Three equal posts hold the counter plate of a small brake at a fixed distance from its magnet. That distance decides the air gap, so it matters more than anything else here. Datum: the magnet's pole face.

- Counter plate: its near face lies at 7.4 mm, within 0.03.
- Seat for each post in the pole face: 5.1 mm diameter, 2.3 mm deep, on a 49 mm circle. An M3 thread continues below it.
- An M3 screw runs through plate and post into that thread; clamping force about 1,500 N.
- A moving plate, with slots 6.3 mm wide, slides along each post between 0 and 3.4 mm and leans on it with 3.5 N.
- A lined disc, 42 mm across and 4 mm thick, turns between the moving plate and the counter plate, centred inside the circle of posts.
- Dry, with lining dust.
- 1,200 a year, three in each brake.

The length from shoulder to top face is the one tight size: 7.40 mm ± 0.03. Turning from free-cutting bar gives it directly.

The post is 6 mm across, so the moving plate has 0.15 mm of play a side in its slots. The disc's rim passes the post at 0.5 mm. A 3.2 mm bore clears the M3 screw. Below the shoulder a spigot, 5.0 mm across and 2.0 mm long, drops into the seat. It is 0.3 mm shorter than the seat is deep, so the shoulder lands first.

The shoulder is only 0.45 mm wide outside the seat. Any radius in its corner could hold it off the pole face, so the spigot is undercut to 4.8 mm over its first 0.5 mm. The bearing area is 7.8 mm², which at 1,500 N gives about 190 MPa. Cold-drawn steel takes that.

The part in CadQuery (millimetres):

```python
"""Brake bush."""

import cadquery as cq

EASY = 0.1
ARMATURE_T = 3.2
BRAKE_GAP = 0.2
DISC_T = 4
BUSH_D = 6
BUSH_BORE = 3.2
BUSH_SEAT_D = 5.1
BUSH_SEAT_DEPTH = 2.3
BUSH_RELIEF_D, BUSH_RELIEF_W = 4.8, 0.5  # lets the bush's shoulder lie flat on the pole face
BUSH_L = DISC_T + ARMATURE_T + BRAKE_GAP
CHAMFER = 0.3

seat = (
    cq.Workplane("XY")
    .circle((BUSH_SEAT_D - EASY) / 2)
    .extrude(0.3 - BUSH_SEAT_DEPTH)
    .faces("<Z")
    .edges()
    .chamfer(CHAMFER)
)
relief = (
    cq.Workplane("XY")
    .circle(BUSH_D / 2)
    .circle(BUSH_RELIEF_D / 2)
    .extrude(-BUSH_RELIEF_W)
)

bush = (
    cq.Workplane("XY")
    .circle(BUSH_D / 2)
    .extrude(BUSH_L)
    .union(seat)
    .cut(relief)
    .faces(">Z")
    .workplane()
    .hole(BUSH_BORE)
    .faces(">Z")
    .edges()
    .chamfer(CHAMFER)
)

result = bush
```
